A small figure's arm turns by hand on this pin and is held by spring friction. Along the pin, from the outside in:

- a 0.2 mm arm cover, its inside 1.7 mm above the arm plate;
- the arm plate, 0.4 mm thick, with a 1.8 mm hole, which must turn on the pin;
- a spring, 2.4 mm inside diameter, which needs a length of exactly 2.1 mm to give its 1 N;
- the body's side panel, 0.2 mm thick, with a 1.2 mm hole in the floor of a dimple 2.0 mm across and 0.2 mm deep.

The cover is closed before the panel goes on, so afterwards only the inner end can be reached, from inside the loose panel. The arm lies in a nest for this. A finger may later press the cover inward with 5 N. The joint must need no adjusting. Dry rooms. 60,000 a year.

Because the spring's length must come out right unadjusted, the pin has a shoulder. The 1.6 mm shank is 2.7 mm long: 0.4 for the plate, 2.1 for the spring and 0.2 for the dimple. It has 0.1 mm of play all round in the plate.

The inner end is a 1.1 mm tenon with a 0.7 mm bore, rolled over to 1.9 mm inside the panel. Being hollow, it closes with about 0.57 mm² x 450 MPa = 255 N, which the solid shank takes at about 127 MPa. A solid tenon would need more force against the same thin panel.

The head is 2.6 mm across, so it overlaps the plate's hole by 0.4 mm all round. At 1.5 mm high it stops 0.2 mm short of the cover. The arm turns freely, yet under the press or a finger the cover comes to rest on the head.

It is cold headed from C10C in two blows, which suits 60,000 a year, and zinc plated.

The part in CadQuery (millimetres):

```python
"""Shoulder rivet."""

import cadquery as cq

tin = 0.2  # coloured shells
plate = 0.4  # bare claw plates
rivet_d = 1.6
rivet_head_d, rivet_head_r, rivet_room = 2.6, 0.3, 0.2  # room between the head and the arm shell
tenon_d = 1.1
tenon_bore = 0.7
roll_d = 1.9  # the tenon's end, rolled over inside the side panel
dimple_h = 0.2
spring_fitted = 2.1
shoulder_h = 1.9
rivet_head_h = shoulder_h - tin - rivet_room
shank_l = plate + spring_fitted + dimple_h

roll_r = (roll_d - tenon_bore) / 4  # outside
roll_inner_r = roll_r - (tenon_d - tenon_bore) / 2
roll_x = roll_d / 2 - roll_r

head, shank, tenon, bore = rivet_head_d / 2, rivet_d / 2, tenon_d / 2, tenon_bore / 2
tip = -shank_l - tin

# from the head to the floor of the bore; origin under the head
rivet = (
    cq.Workplane("XZ")
    .moveTo(0, rivet_head_h)
    .lineTo(head - rivet_head_r, rivet_head_h)
    .tangentArcPoint((head, rivet_head_h - rivet_head_r), relative=False)
    .lineTo(head, 0)
    .lineTo(shank, 0)
    .lineTo(shank, -shank_l)
    .lineTo(tenon, -shank_l)
    .lineTo(tenon, tip)
    .threePointArc((roll_x, tip - roll_inner_r), (roll_x + roll_inner_r, tip))
    .lineTo(roll_d / 2, tip)
    .threePointArc((roll_x, tip - roll_r), (bore, tip))
    .lineTo(bore, -shank_l)
    .lineTo(0, -shank_l)
    .close()
    .revolve(360, (0, 0, 0), (0, 1, 0))
)

result = rivet
```
